- Front half of the tilting camera drum in a toy quadcopter's nose. It shows the lens and turns 90°, from ahead to straight down.
- Datum: the tilt axis, which lies across the nose in the seam with the rear half; sizes in mm.
- Camera module: board 12 × 9.2 × 0.8, its back 5.4 ahead of the axis; body 8 × 8 up to 9.8; lens 6 across up to 13.2. The picture's horizon must be level.
- Servo, shared with the rear half: 6.2 thick, centred on the seam, from 12.3 left to 1.7 right, 3.6 below to 9.9 above. Its 3 mm shaft leaves on the left.
- Right pivot seat: 5.4 bore, out to 16.8. Leads of 1.1 and three of 0.6 pass through this pivot.
- Rear half: two 1.4 × 6 tapping screws come through it, their heads seated 2 behind the seam, at 9 right and 7.2 above the axis and at 9 left and 7.2 below. Round each is a socket 3.35 across and 0.9 deep.
- Bay: 29 wide, 14.6 ahead of the axis.
- Torque up to 10 mN·m. Visible, dry. 100,000 a year.

The lens must sit level and the drum must turn without touching its bay. ABS from a finely textured mould gives the matt visible face, and the 1.1 mm wall follows a shape that narrows above and below the lens. Its farthest edge swings at 14.4 mm, inside the 14.6 available.

Four ribs stand 9.3 mm apart and take the long edges of the 9.2 mm camera board, which sets the horizon. The camera's body stops against a collar at 9.8 mm, and a 9.4 mm bezel frames the lens.

The seam runs through the tilt axis, so each half carries half of the hollow 5.2 mm pivot. The two mould halves form its 3.2 mm bore without a slide, and the leads are laid in before closing. Two screw bosses, on opposite corners, run 0.8 mm past the seam as spigots that line up the halves. One rib supports the servo.

Thick roots would leave sink marks in the visible face. Ribs as thick as the 1.1 mm wall at their tips would be 1.2 to 1.3 mm where they meet it, against about 0.6 mm for a glossy face, and beyond 6 mm bores the bosses would be solid, 3.5 mm across. So the ribs are 0.8 mm at the root, and the bosses' bores run on to 10 mm from the seam, which leaves 1.1 mm of wall at their outer edge and, because the face slopes there, 1.9 mm at their inner edge. The core pins for these bores are slender, 1.1 mm across and 10.8 mm long, so they are separate and can be replaced. The bosses' own walls are still 1.2 mm at the root, because their spigots must fill the rear half's sockets. The fine matt texture hides the faint marks that remain, and the sides' 1.8° of draft releases it. The rear half's designer is asked for the same texture, since both halves show when the lens points down.

The part in build123d (millimetres):

```python
"""Camera front."""

import math
from functools import cache
from build123d import *

DRUM_WALL = 1.1
DRAFT = 1.2
CORE_DRAFT = 0.6  # bosses, ribs and bores
SCREW = {
    1.4: dict(clear=1.6, pilot=1.1, sink=3.1, boss=3.2, head=2.7, high=1.16),
    1.7: dict(clear=1.9, pilot=1.3, sink=3.6, boss=3.8, head=3.2, high=1.41),
    2.0: dict(clear=2.2, pilot=1.55, sink=4.2, boss=4.1, head=3.8, high=1.66),
}
SMALL, MEDIUM, LARGE = SCREW.values()
DRUM_BORE = 10  # end of the bosses' bores, from the seam: far past the screws, so that no solid root sinks the face
PLAY, LEAD_IN = 0.1, 0.3  # a side, where one moulding seats in another; chamfers
BAY_HALF = 14.5
CRADLE_X = 16.8
TRUNNION = 5.2
TRUNNION_BORE = 3.2
DRUM = [(0, 27.6, 25.5), (6.5, 27.2, 25.1), (12.7, 25, 13.5)]  # from the seam: depth, width, height
DRUM_CORNER = 2
DRUM_SCREW = (9, 7.2)
DRUM_SPIGOT = 0.8
LENS, BEZEL, BEZEL_Z = 6, 9.4, 13.5
CAMERA_FACE, CAMERA_BOARD, CAMERA_BOARD_Z, CAMERA_RIB_X = 9.8, (12, 9.2, 0.8), 5.4, 4.9
SERVO_X, SERVO_UP, SERVO_THICK = (-12.3, 1.7), (-3.6, 9.9), 6.2  # 1.7 g micro servo
SERVO_SHAFT, SERVO_RIBS = 3, (-9.5, -1)
SERVO_RIB_THICK, CAMERA_RIB_THICK = 0.56, 0.66  # at their tips; both are 0.8 where they meet the wall, so that a matt face hides their faint sinks


def rise(angle, run=1):
    return run * math.tan(math.radians(angle))


def rectangle(x0, x1, y0, y1):
    return [(x0, y0), (x1, y0), (x1, y1), (x0, y1)]


def sides(outline):
    return list(zip(outline, outline[1:] + outline[:1]))


def sense(outline):
    return 1 if sum(a[0] * b[1] - a[1] * b[0] for a, b in sides(outline)) > 0 else -1


def inward(outline):
    """The normal of each side that points into the outline."""
    way = sense(outline)
    return [(way * (a[1] - b[1]) / math.dist(a, b), way * (b[0] - a[0]) / math.dist(a, b)) for a, b in sides(outline)]


def inset(outline, by):
    """The outline with its sides moved in, all alike or each by its own amount."""
    by, normals, moved = by if isinstance(by, list) else [by] * len(outline), inward(outline), []
    for k, (x, y) in enumerate(outline):
        (ax, ay), (bx, by_), a, b = normals[k - 1], normals[k], by[k - 1], by[k]
        turn = ax * by_ - ay * bx
        moved.append((x + (a * by_ - b * ay) / turn, y + (ax * b - bx * a) / turn) if abs(turn) > 0.15 else (x + (a * ax + b * bx) / 2, y + (a * ay + b * by_) / 2))
    return moved


def lofted(levels, corner=0, blends=()):
    """A solid through outlines at their heights; corner rounds all its upright edges, blends (number and radius) only some."""
    with BuildPart() as body:
        for outline, z in levels:
            with BuildSketch(Plane.XY.offset(z)) as level:
                Polygon(*outline[::sense(outline)], align=None)
                if corner:
                    fillet(level.vertices(), corner)
                for k, r in blends:
                    fillet(level.vertices().sort_by_distance(outline[k])[0], r)
        loft(ruled=True)
    return body.part


def drafted(outline, z0, z1, draft=DRAFT, corner=0):
    """A prism that has the outline at z0 and narrows toward z1; it widens if the draft is negative."""
    return lofted([(outline, z0), (inset(outline, rise(draft, abs(z1 - z0))), z1)], corner)


def pin(d, z0, z1, draft=CORE_DRAFT):
    """A round that is d across at z0 and narrows toward z1; it widens if the draft is negative."""
    r0, r1, base = d / 2, d / 2 - rise(draft, abs(z1 - z0)), Plane.XY.offset(min(z0, z1))
    if not draft:
        return Solid.make_cylinder(r0, abs(z1 - z0), base)
    return Solid.make_cone(*((r0, r1) if z1 > z0 else (r1, r0)), abs(z1 - z0), base)


def block(x0, x1, y0, y1, z0, z1):
    return Solid.make_box(x1 - x0, y1 - y0, z1 - z0, Plane((x0, y0, z0)))


def rib(x0, x1, y0, y1, tip, root):
    return drafted(rectangle(x0, x1, y0, y1), tip, root, -CORE_DRAFT)


def turned(profile):
    """A solid of revolution about z from a profile of radius and height."""
    with BuildPart() as body:
        with BuildSketch(Plane.XZ):
            Polygon(*profile[::sense(profile)], align=None)
        revolve(axis=Axis.Z)
    return body.part


@cache
def drum_body(wall=0):
    """Half the camera drum, z out from its seam: the outside, or the room a wall inside it."""
    with BuildPart() as body:
        levels = [(inset(rectangle(-w / 2, w / 2, -h / 2, h / 2), [wall * a, wall, wall * a, wall]), z - wall * b) for (z, w, h), a, b in zip(DRUM, (1, 1, 0.45), (0, 0.4, 1))]
        add(lofted(levels, DRUM_CORNER - wall))
    return body.part


def along_x(d, x0, x1):
    return Solid.make_cylinder(d / 2, x1 - x0, Plane.YZ.offset(x0))


def drum_screws(up):
    return [(s * DRUM_SCREW[0], s * up * DRUM_SCREW[1]) for s in (1, -1)]


def drum_half(up):
    """What both halves share; up is the way that their y axis stands in the aircraft."""
    side, deep, servo_y = DRUM[0][1] / 2, DRUM[-1][0], sorted(up * y for y in SERVO_UP)
    with BuildPart() as inside:
        with Locations(*drum_screws(up)):
            add(pin(SMALL["sink" if up > 0 else "pilot"] + 2 * DRUM_WALL, 0, deep, -CORE_DRAFT))
        for x in SERVO_RIBS if up > 0 else SERVO_RIBS[:1]:
            add(rib(x - SERVO_RIB_THICK / 2, x + SERVO_RIB_THICK / 2, servo_y[0] - 3, servo_y[1] + 3, 0.3, deep))
        if up > 0:
            add(rib(SERVO_X[1] - 4, SERVO_X[1] + 1.1, 5, 5 + DRUM_WALL, 0.3, deep))
        else:
            add(pin(LENS + 2.2, CAMERA_FACE, deep, 0))
            # Four ribs take the edges of the module's board and set the horizon
            edge, tip = CAMERA_BOARD[1] / 2 + PLAY / 2, CAMERA_BOARD_Z - 2 * LEAD_IN
            add([rib(x - CAMERA_RIB_THICK / 2, x + CAMERA_RIB_THICK / 2, *sorted((sy * edge, sy * (edge + 2))), tip, deep) for x in (CAMERA_RIB_X, -CAMERA_RIB_X) for sy in (1, -1)])
            add(drafted(rectangle(-CAMERA_RIB_X - 1.5, CAMERA_RIB_X + 1.5, -edge - LEAD_IN, edge + LEAD_IN), tip, CAMERA_BOARD_Z, 30), mode=Mode.SUBTRACT)
        add(block(SERVO_X[0], SERVO_X[1] + 0.05, servo_y[0] - PLAY / 2, servo_y[1] + PLAY / 2, 0, (SERVO_THICK + PLAY) / 2), mode=Mode.SUBTRACT)
        add(drum_body(DRUM_WALL / 2), mode=Mode.INTERSECT)
    with BuildPart() as half:
        add(drum_body())
        add([along_x(TRUNNION, side - 1, CRADLE_X), along_x(TRUNNION + 2.4, side - 1, BAY_HALF - 0.25), along_x(TRUNNION + 2.4, 0.25 - BAY_HALF, 1 - side)])
        split(bisect_by=Plane.XY)
        add([drum_body(DRUM_WALL), along_x(TRUNNION_BORE, 0, CRADLE_X), along_x(SERVO_SHAFT + 0.4, -CRADLE_X, 0)], mode=Mode.SUBTRACT)
        add(inside.part)
    return half.part


@cache
def make_camera_front():
    with BuildPart() as front:
        add(drum_half(-1))
        add(pin(BEZEL, DRUM[-1][0], BEZEL_Z, 35))
        add(pin(LENS + 0.2, CAMERA_FACE, BEZEL_Z, CORE_DRAFT), mode=Mode.SUBTRACT)
        with Locations(*drum_screws(-1)):  # the bosses run on as spigots that line the halves up
            r = SMALL["pilot"] / 2 + DRUM_WALL
            add(turned([(0, 0), (r, 0), (r, LEAD_IN - DRUM_SPIGOT), (r - LEAD_IN, -DRUM_SPIGOT), (0, -DRUM_SPIGOT)]))
            add(pin(SMALL["pilot"], -DRUM_SPIGOT, DRUM_BORE, 0), mode=Mode.SUBTRACT)
    return front.part


result = make_camera_front()
```
